The soft foam shell of a prosthetic foot is open at the ankle, and grit falls in. Please close it, round the metal that comes out. 1,000 a year.

Datum: the shell's flat top, with x measured back from the ankle's axis. Outside, the top is an oval from x = -46 to 56 and 66 mm wide. The mouth is an oval from x = -40 to 50 and 57 mm wide at 6 mm depth; it opens upward by one degree. Round its wall runs a groove, 1.2 mm deep, between depths of 3 and 6 mm.

The ankle's metal passes through between x = -21 and 33, up to 45 mm wide, and moves a few millimetres as the foot bends. It mustn't rub. The fitter has to reach the bolts inside, so no tools or glue. The only load is a tug from a sock or a shoe.

It must snap into soft foam and come out by hand, so it is moulded in TPU, which bends as it goes in.

A plate, 3 mm thick, covers the shell's top out to its edge. Under it a skirt goes 5.7 mm down into the mouth. Apart from the bead, its wall thins from 1.9 to 1.1 mm, so it can flex. A bead round the skirt fits the groove and holds the cap against a tug. Skirt and bead are 0.3 mm larger than mouth and groove, except at the tapered tip, so the foam grips them and seals the edge.

The opening runs from x = -24 to 41 and is 53.8 mm wide across the metal's middle. This leaves about 3 mm in front and at the sides, and 8 behind, for the ankle's movement. Some grit can still get in there.

On both sides, from about x = -3 to 33, the opening's edge follows the skirt's inner face, 0.1 mm inside it, so that the whole wall joins the plate. A plain opening would cut into the skirt's root there. At x = 22 only 0.3 mm of the 1.9 mm wall would join the plate, and the skirt could tear off when the cap is pulled out. This draws the edge in by up to 1.7 mm a side, but the metal loses only the 0.1 mm, as the skirt already stands there. The 0.1 mm keeps the mould's pin for the opening off the root if it sits a little out of line.

The mould parts under the plate. The bead is an undercut on the skirt's outside, and it can't give way while the core fills the skirt. So the core is drawn first; then TPU is soft enough for the skirt to bend inward as the cap is pushed out, which saves slides.

The model, in FreeCAD:

```python
"""Shell cap. z counts up from the floor, so the shell's flat top is at z = 92; x runs back from the ankle's axis."""

import math
import FreeCAD as App
import Part
from FreeCAD import Vector

SHELL_TOP, MOUTH_Z = 92, 86
FOOT_ROWS = [
    (-162, 19, -162, 12, -10, 22, 2.2, 2.2, 0, 0, 0.45), (-152, 24, -152, 7, -28, 29, 2.4, 3, 0.1, 0.2, 0.45), (-134, 31, -134, 3, -44, 33, 2.7, 3.4, 0.2, 0.3, 0.25),
    (-108, 41, -105, 0, -54, 36, 2.4, 3.4, 0.35, 0.35, 0), (-88, 51, -68, 3, -49, 35, 2.2, 3.2, 0.35, 0.3, 0), (-77, 59, -30, 6, -39, 33, 2.1, 3, 0.3, 0.15, 0),
    (-70, 65, 8, 5, -35, 33, 2.2, 3, 0.2, 0.1, 0), (-65, 69, 42, 3, -34, 33, 2.2, 2.6, 0.1, 0.05, 0), (-61, 73, 63, 11, -34, 33, 2.2, 2.4, 0, 0, 0),
    (-58, 76, 68, 30, -34, 33, 2.2, 2.3, 0, 0, 0), (-54, 81, 64, 53, -33, 33, 2.1, 2.3, 0, 0, 0), (-50, 86, 59, 73, -33, 33, 2.1, 2.3, 0, 0, 0),
    (-46, SHELL_TOP, 56, SHELL_TOP, -33, 33, 2.1, 2.3, 0, 0, 0),
]
ROOM_ROWS = [  # z, front, back, outer side, inner side, fullness
    (-2, -138.5, 51.5, -24, 24, 6), (14, -138, 51, -24, 24, 6), (20, -134, 51, -24, 24, 5.5), (26, -126, 50.5, -24, 24, 4.8), (32, -114, 49.5, -24, 24, 4),
    (40, -95, 48.5, -24, 24, 3.4), (52, -70, 48, -24, 24, 3.2), (64, -52, 48.2, -24, 24, 3.1), (76, -41, 49, -25.5, 25.5, 2.8),
    (MOUTH_Z, -40, 50, -28.5, 28.5, 2.2),
]
LID, LID_WALL, LID_GRIP = 3, 1.6, 0.3
LID_BEAD = [(0, 0), (3, 0), (3.3, 1.2), (4.3, 1.2), (6, 0)]  # depth under the shell's top, and how deep its groove is there
LID_OPENING = (-24, 41, 27, 18)  # front, back, half width, half width at the front


def rounded(corners, z):
    """A closed face at height z through corners (u, v, radius of that corner)."""
    spots = [Vector(u, v, z) for u, v, _ in corners]
    arcs = []
    for k, (_, _, radius) in enumerate(corners):
        corner = spots[k]
        back = (spots[k - 1] - corner).normalize()
        ahead = (spots[(k + 1) % len(spots)] - corner).normalize()
        middle = (back + ahead).normalize()
        half_angle = back.getAngle(ahead) / 2
        reach = radius / math.tan(half_angle)
        top = corner + middle * (radius / math.sin(half_angle) - radius)
        arcs.append((corner + back * reach, top, corner + ahead * reach))
    edges = []
    for arc, following in zip(arcs, arcs[1:] + arcs[:1]):
        edges += [Part.Arc(*arc).toShape(), Part.LineSegment(arc[2], following[0]).toShape()]
    return Part.Face(Part.Wire(edges))


def flow(rows, at):
    """The rest of the row whose first number is at, on curves that pass through the rows and never overshoot them."""
    rates = [[(v - u) / (b[0] - a[0]) for u, v in zip(a, b)] for a, b in zip(rows, rows[1:])]
    slopes = [rates[0], *([2 * p * q / (p + q) if p * q > 0 else 0 for p, q in zip(a, b)] for a, b in zip(rates, rates[1:])), rates[-1]]
    k = min(sum(row[0] <= at for row in rows[1:]), len(rows) - 2)
    step = rows[k + 1][0] - rows[k][0]
    t = (at - rows[k][0]) / step
    return [
        (1 + 2 * t) * (1 - t) ** 2 * a + t * (1 - t) ** 2 * step * p + t * t * (3 - 2 * t) * b + t * t * (t - 1) * step * q
        for a, b, p, q in zip(rows[k], rows[k + 1], slopes[k], slopes[k + 1])
    ][1:]


def oval(angle, fullness, opposite=None):
    """A point of the unit oval: fullness 2 is a circle, 6 nearly a square; opposite is the fullness at 180 degrees."""
    c, s = math.cos(math.radians(angle)), math.sin(math.radians(angle))
    n = fullness + ((opposite or fullness) - fullness) * (1 - math.sin(c * math.pi / 2)) / 2
    reach = (abs(c) ** n + abs(s) ** n) ** (-1 / n)
    return c * reach, s * reach


def between(low, high, unit):
    return (low + high) / 2 + (high - low) / 2 * unit


def spline(points, ways, step):
    """A cubic spline through points, step apart in parameter, whose derivatives at its two ends are exactly ways."""
    last = len(points) - 1
    weights, parts = [0.0], [ways[0]]
    for k in range(1, last):
        weight = 1 / (4 - weights[-1])
        parts.append(((points[k + 1] - points[k - 1]) * (3 / step) - parts[-1]) * weight)
        weights.append(weight)
    slopes = [ways[1]]
    for weight, part in zip(weights[::-1], parts[::-1]):
        slopes.append(part - slopes[-1] * weight)
    slopes = slopes[::-1]
    poles = [points[0], points[0] + ways[0] * (step / 3)]
    for k in range(1, last):
        poles.append(points[k] * 2 - points[k + 1] + (slopes[k] * 2 + slopes[k + 1]) * (step / 3))
    poles += [points[-1] - ways[1] * (step / 3), points[-1]]
    curve = Part.BSplineCurve()
    curve.buildFromPolesMultsKnots(poles, [4] + [1] * (last - 1) + [4], [float(step * k) for k in range(last + 1)], False, 3)
    return curve.toShape()


def hoop(point_at, count=24):
    """A smooth closed wire through point_at(angle), in four quarters."""
    spot, quarters = lambda angle: Vector(point_at(angle % 360)), []
    for start, pace in ((45, 1), (135, 2), (225, 1), (315, 2)):  # unlike paces keep a loft from choosing its own seams
        angles = [start + 360 * k / count for k in range(count // 4 + 1)]
        ways = [(spot(end + 1) - spot(end - 1)) * (0.5 / pace) for end in (start, start + 90)]
        quarters.append(spline([spot(angle) for angle in angles], ways, pace * 360 / count))
    return Part.Wire(quarters)


def level_point(rows, angle, z, inset=0):
    front, back, outer, inner, fullness = flow(rows, z)
    c, s = oval(angle, fullness)
    return Vector(between(front + inset, back - inset, c), between(outer + inset, inner - inset, s), z)


def foot_girth(row):
    top_x, top_z, sole_x, sole_z, outer, inner, above, below, sink, crest, slant = row

    def point_at(angle):
        c, s = oval(angle + 180, above, below)
        c, s = c - sink * (1 - c * c), s + crest * (1 - s * s) * (1 + c) / 2
        y = between(outer, inner, s)
        return between(sole_x, top_x, c) - slant * y, y, between(sole_z, top_z, c)

    return hoop(point_at, 32)


def mouth(z, inset=0):
    """The opening of the shell at a height; it widens upward by one degree."""
    flare = (z - MOUTH_Z) * math.tan(math.radians(1))
    return hoop(lambda angle: level_point(ROOM_ROWS, angle, MOUTH_Z, inset - flare) + Vector(0, 0, z - MOUTH_Z), 64)


def lid_opening(z):
    front, back, half, front_half = LID_OPENING
    corners = [
        (front, -front_half, 4), (0, -half - 1, 30), (back, -half, 24), (back, half, 24),
        (0, half + 1, 30), (front, front_half, 4),
    ]
    return rounded(corners, z)


top_x, _, heel_x, _, outer, inner, *form = FOOT_ROWS[-1]
plate = Part.makeLoft(
    [foot_girth((top_x + k, SHELL_TOP + z, heel_x - k, SHELL_TOP + z, outer + k, inner - k, *form)) for z, k in ((0, 0), (LID, 0.05))],
    True,
)
*bead, (end, _) = LID_BEAD
skirt = Part.makeLoft([*(mouth(SHELL_TOP - depth, -out - LID_GRIP) for depth, out in bead), mouth(SHELL_TOP - end + 0.3, 0.2)], True, True)
room = Part.makeLoft([mouth(SHELL_TOP, LID_WALL), mouth(SHELL_TOP - end, LID_WALL - 0.3)], True)

# it stays inside the skirt, so that the skirt's whole wall joins the plate
up = Vector(0, 0, LID)
opening = lid_opening(SHELL_TOP).extrude(up).common(Part.Face(mouth(SHELL_TOP, LID_WALL + 0.1)).extrude(up))

result = plate.fuse(skirt).cut(room).cut(opening)
Part.show(result)
```
